An 80 mm hydraulic cylinder has a wall too thin to thread, yet its gland must unscrew for new seals. Design the ring that holds the gland to the barrel.

From the barrel's open end as zero: the barrel is steel, 90 mm outside, 80 mm inside. The gland has an M85 × 2 thread between +3 and +20 mm, and its 98 mm flange seats at +25 mm. Its nose, 79.8 mm in diameter, continues into the bore with 0.1 mm of play all round, so the two must line up. At the end of the stroke, at relief pressure, the piston can push the gland outward with 126 kN. The machine works outdoors. It has two of these cylinders, and we make 60 rings a year.

The ring is turned from S355, so that it can be welded to the barrel. Its lower part is a skirt of 90.4 mm bore that slips 12 mm over the barrel. Its play of 0.2 mm all round is twice the nose's, so the skirt alone doesn't line the thread up with the bore: a plug that screws into the ring and fits the bore closely must centre it while it is welded. A shoulder rests on the barrel's end. Above it, 25 mm of ring carry the M85 × 2 thread up to the flange's seat.

An outside of 98 mm matches the flange. The skirt is then the thinnest place: 3.8 mm of wall, 1,125 mm², which 126 kN loads to 112 MPa. The fillet weld at its foot has a throat of about 2.7 mm and sees some 165 MPa, the highest value in the joint. The weld lies outside and 12 mm below the barrel's end, away from the thread. A chamfer at the thread's mouth starts the gland.

The part in FreeCAD (millimetres):

```python
"""Gland collar 80."""

import FreeCAD as App
import Part
from FreeCAD import Vector

GLAND_THREAD = 25
BARREL = {90: 110, 80: 90, 50: 60}


def turned(*profile):
    """A piece of revolution about z, from its half section as (diameter, z)."""
    points = [Vector(d / 2, 0, z) for d, z in profile]
    face = Part.Face(Part.makePolygon(points + points[:1]))
    return face.revolve(Vector(0, 0, 0), Vector(0, 0, 1), 360)


bore = 80

outside, seat, thread = BARREL[bore] + 8, BARREL[bore] + 0.4, bore + 5

result = turned((thread, 0), (seat, 0), (seat, -11), (seat + 2, -12), (outside - 2, -12), (outside, -11), (outside, GLAND_THREAD - 1), (outside - 2, GLAND_THREAD),
              (thread + 1, GLAND_THREAD), (thread, GLAND_THREAD - 1.5))
Part.show(result)
```
